This is the left wall of a drone's nose cage. It holds the pilot's camera and hits walls before the lens does.

Coordinates are y aft, z up. The inner face is 11.5 mm left of centre; keep within 6 mm of thickness. The bottom plate's top is z 13, with M3 screws coming up at y −107 and −85, 14 mm from centre. The top plate's underside is z 46.5, behind y −84, with an M3 screw coming down at y −79.5. Cross-bars meet the inner face at (−94, 41.5) and (−70.5, 41.5), each held by an M2 cap screw. A side panel's M2 screw enters at (−77.5, 24.5).

The camera pivots at (−100, 25.5), and its lens reaches 17.7 mm from there. A second screw sits 5.5 mm behind the pivot. Both have 5 mm heads within your thickness, bedded in soft rubber. Stop the tilt at 10 and 40° up.

The cross-bars load each wall with 6.4 N at full throttle. 1,500 a year.

The plates screw into this wall's edges, and that settles the material. In 5 mm of aluminium 6061-T6 an M3 thread keeps 1 mm of metal on each side; a laminate would split there. The piece is milled from plate.

The jaw reaches y −119.9, 2 mm ahead of the lens at any tilt. Above the jaw, the edge up to the knee at (−113, 43.8) passes 17.9 mm from the pivot, 0.2 mm beyond the lens's reach. A knee 2 mm further back puts that edge at 17.0 mm: at 40° the lens's lower rim then stands 0.4 mm outside it, and a wall met with the nose 22° down touches the lens first. A 2.2 mm bevel runs round brow, nose and jaw.

Two front windows take the rubber. The lower one also sets the tilt: the rear screw's head meets the sill at 40° and a finger above it at 10°. Two small pads leave the pivot's head 0.15 mm free, then carry it when the camera is pushed against a stop, so the rubber doesn't.

The lower M3 threads run from the foot up into the windows, about 6.5 mm long. The upper one is blind, tapped 7 mm deep. Counterbores 2.2 mm deep sink the M2 heads. Two more windows behind the camera save weight.

The part in CadQuery (millimetres):

```python
"""Left cheek, lying on its inner face: x is the drone's y, y its z, and z runs left from that face."""

import math
import cadquery as cq

MIDDLE_T = 2
ARM_T = 5
ARM_Z = 13
CLEAR_HEIGHT = 26.5
MIDDLE_Z = ARM_Z + ARM_T
DECK_Z = MIDDLE_Z + MIDDLE_T
TOP_Z = DECK_Z + CLEAR_HEIGHT
M2_HOLE = 2.2
BRACE_Z = 41.5
BRACE_YS = (-94, -70.5)
TAP_DRILL = {2: 1.6, 3: 2.5}
DRILL_POINT = 118
CAMERA_PIVOT = (-100, 25.5)
TILT_LOW = 10
TILT_HIGH = 40
STOP_RADIUS = 5.5
SHOULDER_HEAD = 5


def stop_screw(tilt):
    """Where the camera's rear side screw stands at that tilt."""
    return CAMERA_PIVOT[0] + STOP_RADIUS * math.cos(math.radians(tilt)), CAMERA_PIVOT[1] - STOP_RADIUS * math.sin(math.radians(tilt))


CHEEK_T = 5
CHEEK_BEVEL = 2.2
NOSE_Y = -114
CHEEK_BROW, CHEEK_KNEE, CHEEK_JAW = (-86.5, 48.2), (-113, 43.8), (-120.5, 20)  # the edge from jaw to knee stays ahead of the lens
CHEEK_ROUND = 5
CHEEK_STEP_Y = -84.5
CHEEK_BACK = [(-81, ARM_Z, 0), (-75, 20, 3), (-75, 36, 3), (-67, 38.5, 2.5), (-67, 44, 2.5), (-74, TOP_Z, 0)]
SILL_Z, FINGER_Z = (round(stop_screw(tilt)[1] + way * SHOULDER_HEAD / 2, 2) for tilt, way in ((TILT_HIGH, -1), (TILT_LOW, 1)))
PIVOT_FLOAT = 0.15
PIVOT_LOW, PIVOT_HIGH = (CAMERA_PIVOT[1] + way * (SHOULDER_HEAD / 2 + PIVOT_FLOAT) for way in (-1, 1))
BAR_LOW, BAR_HIGH = 31.2, 33.4
WINDOW_TOP = [(-97, 38.2, 2), (-108, 38.2, 2)]
SILL_FRONT, SILL_BACK = (-115.3, SILL_Z, 2), (-91.6, SILL_Z, 1.8)
SILL_PAD = [(-103.6, SILL_Z, 1.8), (-102.2, PIVOT_LOW, 0.8), (-98.7, PIVOT_LOW, 0.4), (-98.5, SILL_Z, 1.8)]
BAR_PAD = [(-96.2, FINGER_Z, 0.8), (-97.8, PIVOT_HIGH, 1.8), (-102.2, PIVOT_HIGH, 0.8), (-104.4, BAR_LOW, 1.8)]
LOWER_WINDOW = [(-110.7, BAR_LOW, 2), SILL_FRONT, *SILL_PAD, SILL_BACK, (SILL_BACK[0], FINGER_Z, 1.8), *BAR_PAD]
UPPER_WINDOW = [*WINDOW_TOP, (-109.9, BAR_HIGH, 1.8), (-92.6, BAR_HIGH, 1.8)]
BROW_WINDOW = [(-93.6, 37.6, 1.8), (-88, 31.6, 1.8), (-82.4, 33, 1.8), (-82.4, 43.6, 1.8)]
REAR_WINDOW = [(-89.4, SILL_Z, 1.8), (-80, SILL_Z, 1.8), (-80, 30.6, 1.8), (-89, 28.6, 1.8)]
CHEEK_FOOT_YS = (-107, -85)
CHEEK_TOP_Y = -79.5
CHEEK_THREAD, CHEEK_DRILLED = 7, 9
BRACE_SEAT_D, BRACE_SEAT_DEPTH = 4.2, 2.2
PANEL_SCREW = (-77.5, 24.5)


def rounded(corners):
    """A closed outline through (x, y, corner radius)."""
    sketch = cq.Sketch().polygon([c[:2] for c in [*corners, corners[0]]])
    for x, y, radius in corners:
        if radius:
            sketch = sketch.reset().vertices(cq.selectors.NearestToPointSelector((x, y, 0))).fillet(radius)
    return sketch.reset()


def plate(corners):
    """The rounded outline, as thick as the cheek."""
    return cq.Workplane("XY").placeSketch(rounded(corners)).extrude(CHEEK_T)


def beyond(a, b, length):
    """The point that lies length past b on the line from a."""
    k = 1 + length / math.dist(a, b)
    return a[0] + (b[0] - a[0]) * k, a[1] + (b[1] - a[1]) * k


def blind_thread(size, threaded, drilled):
    """A blind tapped hole that runs down from z = 0."""
    core = TAP_DRILL[size] / 2
    return (
        cq.Workplane("XZ")
        .polyline([(0, 0), (0, -drilled - core / math.tan(math.radians(DRILL_POINT / 2))), (core, -drilled), (core, -threaded), (size / 2, -threaded), (size / 2, 0)])
        .close()
        .revolve(360, (0, 0), (0, 1))
    )


CHEEK_EDGE = [(NOSE_Y, ARM_Z, 0), *CHEEK_BACK, (CHEEK_STEP_Y, TOP_Z, 1.8), (*CHEEK_BROW, 1.5), (*CHEEK_KNEE, CHEEK_ROUND), (*CHEEK_JAW, CHEEK_ROUND)]
BEVEL_LINE = [(*beyond(CHEEK_JAW, (NOSE_Y, ARM_Z), 8), 0), (*CHEEK_JAW, CHEEK_ROUND), (*CHEEK_KNEE, CHEEK_ROUND), (*beyond(CHEEK_KNEE, CHEEK_BROW, 25), 0)]


def make_left_cheek():
    """The bevel runs round brow, nose and jaw; it fades out behind the brow and runs off the foot at full width."""
    cheek = (
        plate([*BEVEL_LINE, (BEVEL_LINE[-1][0], BEVEL_LINE[0][1], 0)])
        .faces(">Z")
        .edges("not(|X or |Y)")
        .chamfer(CHEEK_BEVEL)
        .intersect(plate(CHEEK_EDGE))
    )
    for window in (LOWER_WINDOW, UPPER_WINDOW, BROW_WINDOW, REAR_WINDOW):
        cheek = cheek.cut(plate(window))
    cheek = (
        cheek.copyWorkplane(cq.Workplane("XY", origin=(0, 0, CHEEK_T)))
        .pushPoints([(y, BRACE_Z) for y in BRACE_YS])
        .cboreHole(M2_HOLE, BRACE_SEAT_D, BRACE_SEAT_DEPTH)
        .copyWorkplane(cq.Workplane("XY", origin=(0, 0, CHEEK_T)))
        .pushPoints([PANEL_SCREW])
        .hole(2)  # M2
    )
    foot_holes = (
        cq.Workplane("XZ", origin=(0, ARM_Z, CHEEK_T / 2))
        .pushPoints([(y, 0) for y in CHEEK_FOOT_YS])
        .circle(1.5)
        .extrude(-(SILL_Z - ARM_Z + 1))  # M3, through the sill
    )
    top_hole = (
        blind_thread(3, CHEEK_THREAD, CHEEK_DRILLED)
        .rotate((0, 0, 0), (1, 0, 0), -90)
        .translate((CHEEK_TOP_Y, TOP_Z, CHEEK_T / 2))
    )
    return cheek.cut(foot_holes).cut(top_hole)


result = make_left_cheek()
```
